Keeps a bow eye in a winch hook when the strap goes slack.

- Datum: the latch's pivot, a 5 mm rivet through a lug 3 mm thick on the hook's shank; x runs along the hook toward its bowl.
- A spring coil sits on the rivet on each side of the lug. It is 8.9 mm across and reaches 5.8 mm from the mid-plane. The spring's leg pushes the latch outward, 11 mm along x and 6.4 mm below the pivot.
- The inner side of the hook's tip, 34 mm along x and 8.6 mm below the pivot, is the stop when closed.
- The latch must swing 46 degrees inward, past a shank 9 mm thick.
- Load: a thumb or the bow eye, a few newtons; no share of the strap's pull.
- Salt water; 60,000 a year.

With no share of the pull, thin sheet is enough: 0.91 mm DC01, pierced, trimmed and bent in one strip tool, then zinc plated.

A channel gives the sheet its stiffness. It is 14 mm wide outside and 12.2 mm inside, which covers both coils with 0.3 mm to spare a side. It also lets the cheeks pass either side of the 9 mm shank as the latch opens.

The web's outer face lies 6.6 mm from the pivot. Closed, the latch slopes by 3 degrees, and the web's inner face meets the spring's leg. It ends 34.5 mm from the pivot, where it lands on the inside of the hook's tip. An outward push by a slack eye therefore only closes it harder.

The cheeks are full round the 5.2 mm rivet holes, and taper to 3 mm high at the free end to leave the bowl open.

The part in OpenSCAD (millimetres):

```openscad
// Hook latch.

$fn = 96;

PIN_HOLE = 5.2;
LATCH_T = 0.91;
LATCH_W = 14;
LATCH_L = 34.5;
LATCH_EAR = 5.5;
LATCH_BACK = 6.6;
LATCH_TIP = 3;
LATCH_R = 0.6;
LATCH_WEB_FROM = 6;

eps = 0.01;

function unit(v) = v / norm(v);

// Points of the arc that rounds corner p between its neighbours a and b.
function arc(a, p, b, radius) =
    let (
        u = unit(a - p),
        v = unit(b - p),
        half = acos(u * v) / 2,
        centre = p + unit(u + v) * radius / sin(half),
        from = p + u * radius / tan(half) - centre,
        start = atan2(from.y, from.x),
        sweep = sign(cross(-u, v)) * (180 - 2 * half),
        steps = max(1, ceil($fn * abs(sweep) / 360))
    )
    [for (i = [0 : steps]) centre + radius * [cos(start + sweep * i / steps), sin(start + sweep * i / steps)]];

// A polygon whose corners [x, y, radius] each have their own radius.
module rounded(corners) {
    n = len(corners);
    points = [for (c = corners) [c.x, c.y]];
    polygon([
        for (i = [0 : n - 1])
            each corners[i].z > 0
                ? arc(points[(i + n - 1) % n], points[i], points[(i + 1) % n], corners[i].z)
                : [points[i]]
    ]);
}

// Section of a channel that stands on y = 0, open upward.
module channel(width, height, thickness, radius) {
    outer = width / 2;
    inner = width / 2 - thickness;
    side = [[outer, 0, radius + thickness], [outer, height, 0], [inner, height, 0], [inner, thickness, radius]];
    rounded(concat(side, [for (i = [3 : -1 : 0]) [-side[i].x, side[i].y, side[i].z]]));
}

// Side view of the latch about its pin; the web lies along y = -LATCH_BACK.
module latch_side() {
    bend = LATCH_R + LATCH_T - LATCH_BACK;
    difference() {
        rounded([
            [LATCH_WEB_FROM, -LATCH_BACK - eps, 0],
            [LATCH_L, -LATCH_BACK - eps, 0],
            [LATCH_L, LATCH_TIP - LATCH_BACK, 0.5],
            [8, 0.5, 8],
            [2, LATCH_EAR, 5],
            [-LATCH_EAR, LATCH_EAR, 5],
            [-LATCH_EAR, bend + 0.3, 5],
            [LATCH_WEB_FROM, bend + 0.3, 0]
        ]);
        circle(d = PIN_HOLE);
    }
}

module latch() {
    intersection() {
        translate([0, -LATCH_BACK, 0])
            rotate([0, 90, 0])
                linear_extrude(2 * (LATCH_L + eps), center = true)
                    channel(LATCH_W, 3 * LATCH_BACK, LATCH_T, LATCH_R);
        linear_extrude(2 * LATCH_W, center = true)
            latch_side();
    }
}

latch();
```
